Draw the mounting plate for the robot's lift motor. It lies on a 10 mm aluminium plate and slides there to tension a belt.

Origin on the motor axis with the belt tight; x points away from the quill. M4 threads in the plate below: x = -10.5 and 22, 26.5 mm to each side. Tensioning needs 2 mm either way. For fitting, the motor is first set down 7 mm nearer the quill. The motor stands shaft down: 40 mm flange, 30 mm pilot, two M4 screws on one diagonal of a 46 mm circle. The belt pulls 73 N, 21 mm below its face.

In the way: a round flange whose edge is at x = -30.5; 8 mm pillars at x = 4.5, 31 mm to each side; four 8.5 mm screw heads on the plate below, at x = -30.5, 31.5 mm to each side, and at x = 35.5, 31 mm to each side; and another motor, 40 mm wide, from x = 30, which can itself shift 2 mm. The motor's heat has to pass through this plate.

The outline follows from what the plate must slide past. Set down 7 mm nearer the quill, its front edge at -22 comes to -29, still 1.5 mm from the round flange. Beyond 26.5 mm to each side the edge steps back to -18.5, and so passes the front screw heads by 0.9 mm. Relative to the plate, the pillars then move from x = 4.5 to 11.5, so their notches run from -2 to 16 and are not centred on them.

At the back a notch 43 mm wide straddles the other motor. Its floor is at x = 22, and the two arms beside it run on to 29 to hold the rear screws. They can't be longer: with the motor drawn back the full 2 mm, they end 0.3 mm from the rear screw heads.

Four slots, 4.5 mm wide with 4 mm of travel, let the fitter draw the motor back and tighten from above. The rear ones leave only about 2.9 mm to the pillar notches, acceptable for a clamped plate under 73 N.

It is laser-cut from 5 mm aluminium and left bare for the heat. The motor's two threads are tapped in a jig.

The part in build123d (millimetres):

```python
"""J3 motor plate."""

import math
from collections import namedtuple
from build123d import *

CENTRE = [(0, 0)]
CLEAR = {3: 3.4, 4: 4.5, 5: 5.5, 6: 6.6, 8: 9}
MOTOR_PLATE = 5


def polar(radius, angle):
    return radius * math.cos(math.radians(angle)), radius * math.sin(math.radians(angle))


def circle_of(count, diameter, start=0):
    """Points spaced evenly on a pitch circle."""
    return [polar(diameter / 2, start + 360 * k / count) for k in range(count)]


def both_sides(*points):
    return [(x, side * y) for x, y in points for side in (-1, 1)]


Key = namedtuple("Key", "width length z depth hub_depth")  # DIN 6885 A; z is its middle
Motor = namedtuple("Motor", "frame corner length brake encoder ear pilot pilot_h circle screw screws shaft shaft_h key end_screw rotor")
MOTOR_100 = Motor(40, 4, 52, 0, 20, 5, 30, 2.5, 46, 4, 2, 8, 25, Key(3, 10, 19.5, 1.8, 1.4), (3, 12), 22)  # 40 mm servo flange; these motors come with a 3 mm key


def motor_holes(motor):
    return circle_of(motor.screws, motor.circle, 45)


Window = namedtuple("Window", "u0 u1 half corner")
SLOT_TRAVEL = 4
J3_PLATE, J3_PLATE_EARS, J3_PLATE_HOLES = Window(-22, 29, 26.5, 3), Window(-18.5, 29, 33, 3), both_sides((-10.5, 26.5), (22, 26.5))
J3_PLATE_NOTCH, PILLAR_NOTCH = Window(22, 34, 21.5, 3), Window(-2, 16, 6.5, 4.5)  # they clear the J4 motor and the pillars
PLATE_MOTOR_HOLES = [(x, -y) for x, y in motor_holes(MOTOR_100)]
PLATE_PILOT = MOTOR_100.pilot + 0.2


def discs(points, diameter, z=0, plane=Plane.XY):
    with BuildSketch(plane.offset(z)) as sketch:
        with Locations(*points):
            Circle(diameter / 2)
    return sketch.sketch


def slots(points, z=0):
    """Slots for M4 screws, in which a belt is tensioned."""
    with BuildSketch(Plane.XY.offset(z)) as sketch:
        with Locations(*points):
            SlotCenterToCenter(SLOT_TRAVEL, CLEAR[4])
    return sketch.sketch


def window(size, z=0, plane=Plane.XY, grow=0):
    with BuildSketch(plane.offset(z)) as sketch:
        with Locations(((size.u0 + size.u1) / 2, 0)):
            Rectangle(size.u1 - size.u0 + 2 * grow, 2 * (size.half + grow))
        if size.corner:
            fillet(sketch.vertices(), size.corner + grow)
    return sketch.sketch


def holes(points, diameter, z0, z1, plane=Plane.XY):
    extrude(discs(points, diameter, z0, plane), z1 - z0, mode=Mode.SUBTRACT)


with BuildPart() as plate:
    extrude(window(J3_PLATE), MOTOR_PLATE)
    extrude(window(J3_PLATE_EARS), MOTOR_PLATE)
    extrude(window(J3_PLATE_NOTCH), MOTOR_PLATE, mode=Mode.SUBTRACT)
    for side in (-1, 1):
        extrude(window(PILLAR_NOTCH, plane=Plane((0, side * J3_PLATE_EARS.half, 0))), MOTOR_PLATE, mode=Mode.SUBTRACT)
    holes(CENTRE, PLATE_PILOT, 0, MOTOR_PLATE)
    holes(PLATE_MOTOR_HOLES, 4, 0, MOTOR_PLATE)
    extrude(slots(J3_PLATE_HOLES), MOTOR_PLATE, mode=Mode.SUBTRACT)

result = plate.part
```
